- Closes the round opening on the outside of a robot's shoulder, through which the joint's screws are set.
- The opening's rim is flat, 95 mm outside and 89 mm inside.
- 8 mm below the rim the bore has a groove, 3 mm wide and 0.9 mm deep.
- Behind it lie screw heads and moving cables, which sharp or long parts must not touch. All further than 12 mm below the rim is theirs.
- Toward the elbow the bore's wall opens into the hollow upper arm, from 6 mm below the rim down, and the groove's edge is missing for about 35° to either side. The cables leave there, 7 to 12 mm below the rim; in the middle of the opening they rise to 4.5 mm below it.
- Service staff take it off perhaps once a year, without damage and without loosening screws.
- Seen by patients; wiped with disinfectant; bumped by elbows.
- 300 a year, in a dark colour that needs no paint.

A visible, coloured lid with springy catches suits injection moulding. PC-ABS is tough enough for the bumps and for the fingers.

The lid is a shallow dish, 93 mm across, so it stays 1 mm inside the hub's edge and small errors of centring do not show. It rises 5 mm, has a 2.2 mm wall and a rounded edge, and rests on the flat rim.

Four fingers, 9 mm wide and 1.2 mm thick at the barb, catch 0.5 mm behind the edge of the groove. Over their free length of about 9 mm the strain is roughly 1.5 × 1.2 × 0.5 / 9² = 1.1% as they snap in. Their upper flanks are ramps, so a firm pull lets them go again. Each finger takes about 6 N to bend, which its 52° ramp and a friction of 0.3 turn into a pull of 16 N, or 64 N for all four. The low, round edge gives a hand no hold for that, so service staff use a 60 mm hand sucker on the flat top: at half an atmosphere it holds 140 N. The top is therefore moulded smooth, without grain.

The tips end 10.7 mm below the rim, which alone would not clear the cables. The fingers therefore stand 60° off the line of the upper arm, where the groove is whole and no cable runs. But the round outline does not show which way round the lid goes, and if it is fitted 60° out, a finger stands among the cables and finds no groove. A dimple in the flat top therefore marks the side that is set toward the elbow. It is 2 mm across and 0.3 mm deep, with a round bottom that wipes clean, and lies 38 mm from the middle, 7 mm clear of the sucker's edge. The fingers have drafted sides, and a side core in the mould forms each barb.

CAD program (FreeCAD, mm):

```python
"""Shoulder cover. Z points out of the opening, whose rim lies at Z = 71; X points along the upper arm to the elbow."""

import math
import FreeCAD as App
import Part
from FreeCAD import Vector

DRAFT = 1
LEAN = math.tan(math.radians(DRAFT + 0.1))
CAP_WALL = 2.2
CAP_SEAT_WALL = 3
COVER_FINGERS = (60, 120, 240, 300)
FINGER_W = 9
FINGER_T = 1.2
FINGER_LENGTH = 10
BARB = 0.5
RAMP = 0.5
GROOVE_W = 3
HUB_D, HUB_FAR, HUB_SEAT = 95, 141, 70
HUB_COVER_H = 5
MARK_D = 2
MARK_DEPTH = 0.3
MARK_X = 38  # the dimple is set toward the elbow, so that no finger stands among the cables

ORIGIN, Z_AXIS = Vector(0, 0, 0), Vector(0, 0, 1)


def outline(points):
    """A face from the closed outline through the points."""
    return Part.Face(Part.makePolygon([*points, points[0]]))


def cap_seat_d(d):
    return d - 2 * CAP_SEAT_WALL


def finger_span(catch):
    """The wedge between the two drafted sides of a finger."""
    half, low = FINGER_W / 2, catch - GROOVE_W - 1
    points = [(-half, low), (half, low), (half + 80 * LEAN, low + 80), (-half - 80 * LEAN, low + 80)]
    return outline([Vector(0, y, z) for y, z in points]).extrude(Vector(200, 0, 0))


def fingers(bore, catch, top, angles):
    """Snap fingers that hang from top and catch under the level catch, on a ramp that lets go."""
    r, tip, lean = bore / 2 - 0.15, catch - GROOVE_W + 0.3, (top - catch) * LEAN
    barb = [(r - FINGER_T - lean, top), (r, top), (r, catch), (r + 0.15 + BARB, catch - RAMP),
            (r + 0.15 + BARB, catch - RAMP - 0.3), (r - 0.2, tip), (r - FINGER_T, tip)]
    profile = outline([Vector(x, 0, z) for x, z in barb]).rotated(ORIGIN, Z_AXIS, -20)
    finger = profile.revolve(ORIGIN, Z_AXIS, 40).common(finger_span(catch))
    return [finger.rotated(ORIGIN, Z_AXIS, a) for a in angles]


top = HUB_FAR - HUB_SEAT
catch = top - FINGER_LENGTH + 2
r, rise = HUB_D / 2 - 1, top + HUB_COVER_H

shoulder = Part.Arc(Vector(r - 6, 0, rise), Vector(r - 1.7, 0, rise - 1.5), Vector(r, 0, top)).toShape()
inside = Part.makePolygon([
    Vector(r, 0, top),
    Vector(r - 2.6, 0, top),
    Vector(r - 3.2, 0, top + 1.4),
    Vector(r - 6, 0, rise - CAP_WALL),
    Vector(0, 0, rise - CAP_WALL),
    Vector(0, 0, rise),
])
crown = Part.makeLine(Vector(0, 0, rise), Vector(r - 6, 0, rise))
profile = Part.Face(Part.Wire([crown, shoulder, *inside.Edges]))

# the seam of the revolved faces lies at the first finger
profile = profile.rotated(ORIGIN, Z_AXIS, COVER_FINGERS[0])
cover = profile.revolve(ORIGIN, Z_AXIS, 360)
cover = cover.multiFuse(fingers(cap_seat_d(HUB_D), catch, top + 2.6, COVER_FINGERS)).removeSplitter()

ball = (MARK_D ** 2 / 4 + MARK_DEPTH ** 2) / (2 * MARK_DEPTH)  # radius of the dimple's round bottom
result = cover.cut(Part.makeSphere(ball, Vector(MARK_X, 0, rise - MARK_DEPTH + ball)))
Part.show(result)
```
